This link joins a robot's upper arm to its forearm. Datum: the elbow axis at mid-width; x forward, y left, z up, mm. It turns between cheeks 132 apart.

On the right, a reducer output (86 spigot, eight M5 on 76) has its face at y = −57 and drives with 178 N·m peak. On the left, a 75 × 95 × 10 bearing spans y = 55.2 to 65.2, with a 2 mm spring behind. In front, a 90 mm reducer case (twelve M3 on 83) lies along x at z = 40, its rear face at x = 82.

Its belt motor, 40 square and 92 long, has its face at x = 44, 45 below that reducer's axis. The motor's plate has M4 threads 26 to each side and 26 above the motor's axis, and must slide to tension the belt. Cables pass from the left bearing into the front reducer. At end of travel a 14 mm bumper hits the top at x = 85, z = 92.5. A 4 mm dowel at x = −38, z = 0 clocks the link on the right reducer. The right wall also carries an M5 cable post and an M4 earth screw, the underside an M6 vent, and the top two pads for cable clips, each with two M3 holes 22 apart. Both joints have slots for a zeroing key. Coolant splash; 400 a year.

A hollow link with three machined seats and a motor inside is a casting. At 400 a year I choose sand-cast A356 with one core and 5 mm walls, 4 mm on the sloping underside, which the metal still fills. It is 128 mm wide, 2 mm clear of each cheek.

The right wall is 8 mm thick under the M5 heads. At 178 N·m the eight bolts share 178 / 0.038 = 4.7 kN, about 0.6 kN each, which friction holds.

In front, the reducer stands on a ledge 9 mm thick, of which its M3 screws use 6.5 mm, over two diameters of thread. The ledge's 76 mm bore also lets the motor in, whose diagonal is 57 mm, so the skin needs no hatch. Two lugs inside carry the motor plate. Their slots are 7.5 mm long and run up and down, along the belt's pull, and two 8.5 mm holes in the back let a driver reach the screws. Flush plugs then close these holes against the coolant.

The bumper's 178 / 0.085 = 2.1 kN lands over the reducer's seat, where the wall is about 7.5 mm.

CAD program (build123d, mm):

```python
"""Elbow."""

import math
from collections import namedtuple
from functools import cache
from build123d import *

X, Y, Z = Vector(1, 0, 0), Vector(0, 1, 0), Vector(0, 0, 1)
RIGHT, LEFT = -1, 1
BOTH = (RIGHT, LEFT)
J2_X, J2_Z = 40, 400
UPPER_ARM = 340  # J2 to J3
ELBOW_RISE = 40  # J3 up to the J4 line
J4_X = 100  # J3 to the seam between elbow and forearm
FOREARM = 330  # J3 to J5, along the J4 line
FLANGE_X = 100
J5_POSE = 20
MARK_W, MARK_L, MARK_DEPTH = 2.5, 6, 1.5  # a slot on each side of each joint: one gauge key lies in both at the joint's zero
DRAFT = 1.2
STOCK = 2
LEAD_IN = 0.5
PITCH = {2.5: 0.45, 3: 0.5, 4: 0.7, 5: 0.8, 6: 1, 10: 1}
TAP_DRILL = {2.5: 2.05, 3: 2.5, 4: 3.3, 5: 4.2, 6: 5, 10: 9}
CLEAR = {2.5: 2.9, 3: 3.4, 4: 4.5, 5: 5.5, 6: 6.6}
CAP_HEAD = {2.5: 4.5, 3: 5.5, 4: 7, 5: 8.5, 6: 10}
DOWEL_D = 4
ACCESS_D = 8.5
PAD, PAD_PITCH = (34, 13), 22  # pads for the user's cable clips
TRUNK_Y = 70
ARM_LEAN = 8
MARK_PAD = (18, 12)
ELBOW_R, ELBOW_Y, ELBOW_WALL = 62, 64, 5
ELBOW_ROWS = [
    (-69.5, 13, 12, 58, 0.1, -4, 59, -5, 2, -4),
    (-66.5, 29, 27, 59, 0.4, -18, 61, -20, 3, -4),
    (-57, 52, 48, 56, 1.5, -36, 61, -39, 3, -3),
    (-43, 71, 66, 52, 3, -50, 61, -54, 3, -2),
    (-23, 86, 80, 48, 4, -61, 60, -65, 3, -1),
    (0, 94, 88, 45, 6, -65, 59, -69, 3),
    (24, 96, 90, 43, 8, -60, 57, -64, 3),
    (50, 96, 87, 41, 10, -43, 52, -50, 3),
    (76, 93, 81, 39, 12, -19, 44, -32, 3),
    (J4_X + STOCK, 92, 77, 36.5, 15.5, 3, 36.5, -12, 3),
]
ELBOW_PADS, ELBOW_PAD_Z = (22, 54), 99
LEDGE_D, LEDGE_T = 76, 9
J3_BORE_BEYOND = 7  # the bore behind the J3 bearing runs on so far, right through the sloping wall
VENT_AT, VENT_TILT, VENT = (74, 0, -35), 36, (12, 3)
J3_MARK_PAD, NECK_R, ELBOW_ACCESS_X = (0, ELBOW_Y - 1, 67), 52, -65.5
WRIST_Y = 41
NOSE_X = 61
ADAPTER_SPIGOT = 6
TOOL_T = 11
Gear = namedtuple("Gear", "size case_d case_circle case_screw case_angles out_d out_circle out_screw out_angles dowel front back o_ring grams")
TWELVE, EIGHT, SIX = range(0, 360, 30), [22.5 + 45 * k for k in range(8)], range(0, 360, 60)
GEAR_32 = Gear(32, 142, 132, 5, TWELVE, 112, 100, 6, EIGHT, (-50, 0), 21, 46, 75, 3100)
GEAR_25 = Gear(25, 110, 102, 4, TWELVE, 86, 76, 5, EIGHT, (-38, 0), 17, 35, 56, 1440)
GEAR_20 = Gear(20, 90, 83, 3, TWELVE, 70, 62, 4, (45, 90, 135, 225, 270, 315), (-31, 0), 14, 27, 0, 800)
GEAR_17 = Gear(17, 80, 73, 3, TWELVE, 58, 50, 3, EIGHT, (0, 17), 12, 22, 22, 500)
GEAR_FLAT = Gear(17, 70, 63, 3, range(0, 360, 45), 44, 32, 4, SIX, (0, 9), 17, 20.5, 0, 380)
Pulley = namedtuple("Pulley", "teeth pitch width bore hub_d hub_l")
Stage = namedtuple("Stage", "driver driven belt_l belt_w level")  # level: the belt's middle above the motor's face
SMALL_PULLEY = Pulley(25, 3, 7, 8, 20, 7)
STAGES = {
    "J1": Stage(Pulley(32, 5, 17, 19, 36, 9), Pulley(40, 5, 17, 45, 0, 0), 310, 15, 24),
    "J3": Stage(Pulley(24, 5, 11, 14, 30, 9), Pulley(30, 5, 11, 14, 0, 0), 450, 9, 23.5),
    "J4": Stage(SMALL_PULLEY, Pulley(40, 3, 8, 28, 0, 0), 189, 6, 16),
    "J5": Stage(SMALL_PULLEY, Pulley(25, 3, 7, 8, 0, 0), 297, 6, 21.5),
}
OUTPUT_WALL = {"J1": 10, "J2": 12, "J3": 8, "J4": 8, "J5": 5}
J4_EARS = [(-s * 26, 26) for s in BOTH]
J4_LUG_T, J4_SLOT = 6.2, (7.5, 4.5)  # the J4 plate is screwed from behind through slots in two lugs
Ring = namedtuple("Ring", "bore d width")
BEARINGS = {"J2": Ring(100, 125, 13), "J3": Ring(75, 95, 10), "J5": Ring(35, 47, 7)}  # 6820, 6815, 6807
Journal = namedtuple("Journal", "flange_d flange_t circle screw angles reach bore")
JOURNALS = {"J2": Journal(146, 5, 136, 4, EIGHT, 14, 92), "J3": Journal(110, 4, 103, 3, EIGHT, 10, 68), "J5": Journal(63, 3.5, 56, 3, range(30, 360, 60), 6, 29)}
WAVE_ROOM, BEARING_PROUD = 2, 1.2  # the wave washer takes up 0.4 either way across a fork


def centre_distance(stage):
    small, large = (p.teeth * p.pitch / math.pi for p in stage[:2])
    free = stage.belt_l - math.pi * (small + large) / 2
    return (free + math.sqrt(free ** 2 - 2 * (large - small) ** 2)) / 4


SPAN = {joint: centre_distance(stage) for joint, stage in STAGES.items()}
ARM_LINE = Z.rotate(Axis.Y, ARM_LEAN)
LINK = {
    "base": Location(),
    "shoulder": Location(),
    "upper arm": Pos(J2_X, 0, J2_Z),
    "elbow": Pos(J2_X, 0, J2_Z + UPPER_ARM),
    "forearm": Pos(J2_X + FOREARM, 0, J2_Z + UPPER_ARM + ELBOW_RISE),
}
LINK["wrist"] = LINK["flange"] = LINK["forearm"] * Rot(0, J5_POSE, 0)


def frame(link, origin, z, x):
    """A plane given in a link's coordinates, as it lies in the product."""
    return Plane(LINK[link] * Plane(origin, x, z).location)


def within(link, plane):
    return Plane(LINK[link].inverse() * plane.location)


def flipped(plane):
    return Plane(plane.origin, plane.x_dir, -plane.z_dir)


def circle_of(d, angles):
    return [(d / 2 * math.cos(math.radians(a)), d / 2 * math.sin(math.radians(a))) for a in angles]


def places(plane, points):
    return [plane.location * Pos(u, v) for u, v in points]


GEAR_AT = {
    "J1": frame("base", (0, 0, 230), -Z, X),
    "J2": frame("upper arm", (0, -63, 0), -Y, X),
    "J3": frame("elbow", (0, -57, 0), -Y, X),
    "J4": frame("elbow", (109, 0, ELBOW_RISE), -X, Z),
    "J5": frame("forearm", (0, 30, 0), Y, X),
    "J6": frame("wrist", (FLANGE_X - TOOL_T, 0, 0), -X, Z),
}
MOTOR_AT = {
    "J1": frame("base", (-SPAN["J1"], 0, 132), Z, X),
    "J2": GEAR_AT["J2"].offset(-OUTPUT_WALL["J2"]),
    "J3": frame("elbow", -79 * Y - SPAN["J3"] * ARM_LINE, -Y, -ARM_LINE),
    "J4": frame("elbow", (44, 0, ELBOW_RISE - SPAN["J4"]), X, Y),
    "J5": frame("forearm", (-SPAN["J5"], 33, 0), Y, -Z),
    "J6": frame("wrist", (NOSE_X - ADAPTER_SPIGOT, 0, 0), X, Z),
}
GEARS = {"J1": GEAR_32, "J2": GEAR_32, "J3": GEAR_25, "J4": GEAR_20, "J5": GEAR_FLAT, "J6": GEAR_17}
JOURNAL_AT = {joint: frame(link, (0, s * (half + JOURNALS[joint].reach), 0), s * Y, X)
              for joint, link, s, half in (("J2", "upper arm", LEFT, TRUNK_Y), ("J3", "elbow", LEFT, ELBOW_Y), ("J5", "forearm", RIGHT, WRIST_Y))}
VENT_PLACE = frame("elbow", VENT_AT, (-Z).rotate(Axis.Y, -VENT_TILT), Y)
J3_POST = (-27, 27)
ELBOW_EARTH = (0, 31)


def bezier(a, way_a, b, way_b):
    """The cubic that runs like an arc from a to b."""
    handle = (b - a).length / (3 * math.cos(math.radians(way_a.get_angle(way_b)) / 4) ** 2)
    return Edge.make_bezier(a, a + way_a * handle, b - way_b * handle, b)


def section(along, station, front, a, half_a, bulge, b, half_b, rear, blend, lean):
    """One row as a closed wire across the X or Z axis."""
    def at(u, y):
        level = station - lean * bool(y)
        return Vector(u, y, level) if along == "Z" else Vector(level, y, u)

    chord = math.hypot(a - b, half_a - half_b)
    u, y = (a + b) / 2 + bulge * (half_b - half_a) / chord, (half_a + half_b) / 2 + bulge * (a - b) / chord
    ring = [at(a, -half_a), at(front, 0), at(a, half_a), at(u, y), at(b, half_b), at(rear, 0), at(b, -half_b), at(u, -y), at(a, -half_a)]
    ends = []
    for k in range(0, 8, 2):
        arc = Edge.make_three_point_arc(*ring[k:k + 3])
        cut = min(blend / arc.length, 0.35)
        ends += [(arc @ cut, arc % cut), (arc @ (1 - cut), arc % (1 - cut))]
    return Wire([bezier(*p, *q) for p, q in zip(ends, ends[1:] + ends[:1])])


def even(rows, count):
    """Rows at even steps, on curves that pass through the given ones without overshoot."""
    steps = [math.hypot(b[0] - a[0], max(abs(b[k] - a[k]) for k in (1, 7))) for a, b in zip(rows, rows[1:])]
    rates = [[(v - u) / h for u, v in zip(a, b)] for a, b, h in zip(rows, rows[1:], steps)]
    slopes = [rates[0], *([2 * p * q / (p + q) if p * q > 0 else 0 for p, q in zip(a, b)] for a, b in zip(rates, rates[1:])), rates[-1]]
    out = []
    for i in range(count):
        s, k = i * sum(steps) / (count - 1), 0
        while k < len(steps) - 1 and s > steps[k]:
            s, k = s - steps[k], k + 1
        t, h = s / steps[k], steps[k]
        out.append([(1 + 2 * t) * (1 - t) ** 2 * a + t * (1 - t) ** 2 * h * p + t * t * (3 - 2 * t) * b + t * t * (t - 1) * h * q
                    for a, b, p, q in zip(rows[k], rows[k + 1], slopes[k], slopes[k + 1])])
    return out


def lofted(along, rows, count=22):
    wires = [section(along, *row) for row in even([(*row, 0)[:10] for row in rows], count)]
    ends = [Face.make_surface(wire) if any(row[9:]) else Face(wire) for wire, row in ((wires[0], rows[0]), (wires[-1], rows[-1]))]
    return Solid(Shell([*Shell.make_loft(wires).faces(), *ends]))


def inset(row, wall):
    """The row of the room inside a wall."""
    station, front, a, half_a, bulge, b, half_b, rear, *rest = row
    return station, front - wall, a - wall, half_a - wall, bulge, b + wall, half_b - wall, rear + wall, *rest


def slot_along(start, end, width):
    with BuildSketch() as sketch:
        SlotCenterPoint((start + end) / 2, end, width)
    return sketch.face()


def extruded(face, amount, way=None):
    with BuildPart() as part:
        extrude(face, amount, dir=way)
    return part.part


def rod(plane, d, low, high):
    return Solid.make_cylinder(d / 2, high - low, plane.offset(low))


def block(x, y, z):
    (x0, x1), (y0, y1), (z0, z1) = sorted(x), sorted(y), sorted(z)
    return Solid.make_box(x1 - x0, y1 - y0, z1 - z0, Plane((x0, y0, z0)))


def rounded(size, radius):
    with BuildSketch() as sketch:
        if radius < min(size) / 2:
            RectangleRounded(*size, radius)
        else:
            SlotOverall(*size)
    return sketch.face()


def revolved(profile):
    """The solid of a profile of (radius, z) about Z."""
    with BuildPart() as part:
        with BuildSketch(Plane.XZ):
            Polygon(*profile, align=None)
        revolve(axis=Axis.Z)
    return part.part


def pad(plane, size=PAD, depth=7):
    """An oblong boss that widens from its face down into a wall."""
    return Solid.make_loft([plane * rounded(size, size[1]).outer_wire(), plane.offset(-depth) * rounded([v + 1 for v in size], size[1]).outer_wire()])


FAR = (-600, 600)
Facing = namedtuple("Facing", "name plane size")
Pocket = namedtuple("Pocket", "name plane outline height")
Seat = namedtuple("Seat", "name plane d depth cored fit", defaults=(0, False))
Spigot = namedtuple("Spigot", "name plane d depth outer_d")
BackSeat = namedtuple("BackSeat", "name plane d depth hole")
Notches = namedtuple("Notches", "name plane spans d height")
Slit = namedtuple("Slit", Notches._fields)
Slot = namedtuple("Slot", "name plane outline height")
Holes = namedtuple("Holes", "name plane points d depth kind", defaults=("drilled",))  # or spotfaced, reamed, tapped, tapped through


def cutters(cut):
    """The solids that a feature takes away."""
    plane = cut.plane
    if isinstance(cut, Facing):
        return [plane * block((-cut.size[0] / 2, cut.size[0] / 2), (-cut.size[1] / 2, cut.size[1] / 2), (0, STOCK + 2))]
    if isinstance(cut, (Pocket, Slot)):
        return [extruded(plane * cut.outline, cut.height, plane.z_dir)]
    if isinstance(cut, (Notches, Slit)):
        return [extruded(plane * slot_along(*span, cut.d), cut.height, plane.z_dir) for span in cut.spans]
    r, floor = cut.d / 2, -cut.depth
    if isinstance(cut, Seat):
        mouth = [(r, -LEAD_IN), (r + LEAD_IN, 0)] if cut.fit else [(r, 0)]
        return [plane * revolved([(0, floor), (r, floor), *mouth, (0, 0)])]
    if isinstance(cut, Spigot):
        return [plane * revolved([(r, floor), (cut.outer_d / 2, floor), (cut.outer_d / 2, 0), (r - LEAD_IN, 0), (r, -LEAD_IN)])]
    if isinstance(cut, BackSeat):
        return [rod(plane, cut.d, floor - STOCK - 2, floor)]
    bottom = [(0, floor)]
    if cut.kind in ("tapped", "reamed"):
        pilot, extra = (TAP_DRILL[cut.d] / 2, 2 * PITCH[cut.d]) if cut.kind == "tapped" else (r - 0.1, 1)
        bottom = [(0, floor - extra - 0.6 * pilot), (pilot, floor - extra), (pilot, floor)]
    hole = revolved([*bottom, (r, floor), (r, 1), (0, 1)])
    return [place * hole for place in places(plane, cut.points)]


def machine(cuts):
    """Takes the features away from the part being built: faces and seats one by one, then all holes."""
    for cut in cuts:
        if not isinstance(cut, Holes) or cut.kind == "spotfaced":
            add(cutters(cut), mode=Mode.SUBTRACT, clean=False)
    add([hole for cut in cuts if isinstance(cut, Holes) and cut.kind != "spotfaced" for hole in cutters(cut)], mode=Mode.SUBTRACT, clean=False)


def output_cuts(joint, at, recess, cored):
    """Where a link is centred on a reducer's output, clocked and bolted to it."""
    gear = GEARS[joint]
    return [Seat(f"{joint} output pilot", at.offset(recess), gear.out_d, recess, cored, True),
            Holes(f"{joint} output bolts", at, circle_of(gear.out_circle, gear.out_angles), CLEAR[gear.out_screw], OUTPUT_WALL[joint] + 0.5),
            Holes(f"{joint} dowel", at, [gear.dowel], DOWEL_D, min(OUTPUT_WALL[joint] + 0.5, 5.5) if joint == "J5" else 4.5, "reamed")]


def case_holes(joint, at, depth, kind):
    gear = GEARS[joint]
    return Holes(f"{joint} case screws", at, circle_of(gear.case_circle, gear.case_angles), gear.case_screw, depth, kind)


def bearing_cuts(joint, link, shoulder, beyond=5):
    ring, at = BEARINGS[joint], within(link, JOURNAL_AT[joint]).offset(-JOURNALS[joint].reach)
    return [Seat(f"{joint} bearing shoulder", at, shoulder, ring.width + beyond, shoulder - 2 * STOCK),
            Seat(f"{joint} bearing seat", at, ring.d, ring.width + WAVE_ROOM - BEARING_PROUD, shoulder, True)]


def zero_mark(joint, floor, root, way, length=MARK_L, height=MARK_L):
    """A slot that begins at root and runs out along way."""
    root, way = Vector(root), Vector(way).normalized()
    return Notches(f"{joint} zero mark", floor, [(root + way * MARK_W / 2, root + way * length)], MARK_W, height)


def outward(s, y):
    """The plane at y on one side, looking out."""
    return Plane((0, s * y, 0), X, s * Y)


def pad_holes(plane, pitch=PAD_PITCH):
    return Holes("clip screws", plane, [(s * pitch / 2, 0) for s in BOTH], 3, 4, "tapped")


J3_SHOULDER_D = 88
J3_OUTPUT, J4_GEAR, J4_MOTOR = (within("elbow", at) for at in (GEAR_AT["J3"], GEAR_AT["J4"], MOTOR_AT["J4"]))
J4_LEDGE, NECK = flipped(J4_GEAR.offset(GEAR_20.back)), Plane((J4_X, 0, ELBOW_RISE), Z, X)
ELBOW_PAD_AT = [Plane((x, 0, ELBOW_PAD_Z), Y, Z) for x in ELBOW_PADS]
J3_MARK_AT, ELBOW_ACCESS = Plane(J3_MARK_PAD, Z, Y), Plane((ELBOW_ACCESS_X, 0, J4_MOTOR.origin.Z), -Y, -X)


@cache
def elbow_body():
    with BuildPart() as part:
        with BuildSketch(Plane.XZ):
            Circle(ELBOW_R + 0.5)
        extrude(amount=ELBOW_Y, both=True, taper=DRAFT)
        add(lofted("X", ELBOW_ROWS, 16), clean=False)
        add([*(pad(at) for at in ELBOW_PAD_AT), pad(J3_MARK_AT, MARK_PAD, 15), rod(within("elbow", VENT_PLACE), VENT[0] + 4, -5, 0)], clean=False)
    return part.part


@cache
def elbow_room():
    rear = ELBOW_ROWS[0][0]
    rows = [(row[0] + ELBOW_WALL * max(row[0] / rear, 0), *inset(row, ELBOW_WALL)[1:]) for row in ELBOW_ROWS[1:]]
    floor = J3_OUTPUT.origin.Y + OUTPUT_WALL["J3"] + STOCK
    with BuildPart() as lugs:  # they carry the J4 motor plate on raised pads, and let the J3 bolts pass
        add([J4_MOTOR * block((u - math.copysign(5, u), 3 * u), (v - 7, v + 7), (-J4_LUG_T - STOCK, STOCK)) for u, v in J4_EARS])
        add(NECK.offset(J4_MOTOR.origin.X - J4_X) * hoop(LEDGE_D - 2, 3 * LEDGE_D, -1, STOCK + 1), mode=Mode.SUBTRACT)
        add([rod(Plane(p), CAP_HEAD[5] + 1.5, -2 * ELBOW_Y, 0) for p in places(J3_OUTPUT, circle_of(GEAR_25.out_circle, EIGHT))], mode=Mode.SUBTRACT)
    with BuildPart() as part:
        add(lofted("X", rows, 12), clean=False)
        add(block((-100, J4_LEDGE.origin.X - LEDGE_T), (floor, ELBOW_Y - BEARINGS["J3"].width - 4), FAR), mode=Mode.INTERSECT, clean=False)
        add(rod(J4_LEDGE, LEDGE_D, -LEDGE_T - 2, 30), clean=False)
        add(rod(J4_LEDGE, GEAR_20.case_d - 2 * STOCK, STOCK, 31), clean=False)
        add(lugs.part, mode=Mode.SUBTRACT, clean=False)
        add([rod(outward(LEFT, ELBOW_Y), J3_SHOULDER_D - 2 * STOCK, -22, 8), rod(J3_OUTPUT, 52, -14, 10)], clean=False)
        add(rod(J3_OUTPUT, GEAR_25.out_d - 2 * STOCK, STOCK, 15), clean=False)
    return part.part


ELBOW_CUTS = [
    *output_cuts("J3", J3_OUTPUT, ELBOW_Y + J3_OUTPUT.origin.Y, 52),
    BackSeat("J3 bolt face", J3_OUTPUT, 86, OUTPUT_WALL["J3"], 52),
    Holes("cable post", J3_OUTPUT, [J3_POST], 5, OUTPUT_WALL["J3"], "tapped through"),
    *bearing_cuts("J3", "elbow", J3_SHOULDER_D, J3_BORE_BEYOND),
    Facing("neck", NECK, (116, 116)),
    Seat("J4 case pilot", NECK, GEAR_20.case_d, J4_X - J4_LEDGE.origin.X, LEDGE_D, True),
    case_holes("J4", J4_LEDGE, LEDGE_T, "tapped through"),
    Seat("J4 motor plate seat", Plane((J4_MOTOR.origin.X + STOCK + 1, 0, ELBOW_RISE), Z, X), LEDGE_D - 0.5, STOCK + 1, 44),
    BackSeat("J4 motor lugs", Plane((J4_MOTOR.origin.X, 0, ELBOW_RISE), Z, X), LEDGE_D - 1.5, J4_LUG_T, 44),
    *(Slot("J4 tensioning slot", Plane(at * Rot(0, 0, 90)), rounded(J4_SLOT, 2), J4_LUG_T + 0.5) for at in places(J4_MOTOR.offset(-J4_LUG_T - 0.3), J4_EARS)),
    Holes("access holes", ELBOW_ACCESS.offset(4), J4_EARS, ACCESS_D, 14),
    Holes("earth screw", J3_OUTPUT, [ELBOW_EARTH], 4, OUTPUT_WALL["J3"], "tapped through"),
    zero_mark("J3", J3_MARK_AT.offset(-MARK_DEPTH), (-3, 0), X, 2 * MARK_L + 2, MARK_DEPTH),
    zero_mark("J4", NECK.offset(-MARK_L), (NECK_R - MARK_DEPTH, 0), X),
    *(pad_holes(at) for at in ELBOW_PAD_AT),
    Holes("vent", within("elbow", VENT_PLACE), [(0, 0)], 6, 8, "tapped through"),
]


def hoop(inner_d, outer_d, low, high):
    return revolved([(inner_d / 2, low), (outer_d / 2, low), (outer_d / 2, high), (inner_d / 2, high)])


body = elbow_body()
room = elbow_room()
cuts = ELBOW_CUTS

with BuildPart() as part:
    add(body, clean=False)
    add(room, mode=Mode.SUBTRACT, clean=False)
    machine(cuts)

result = part.part
```
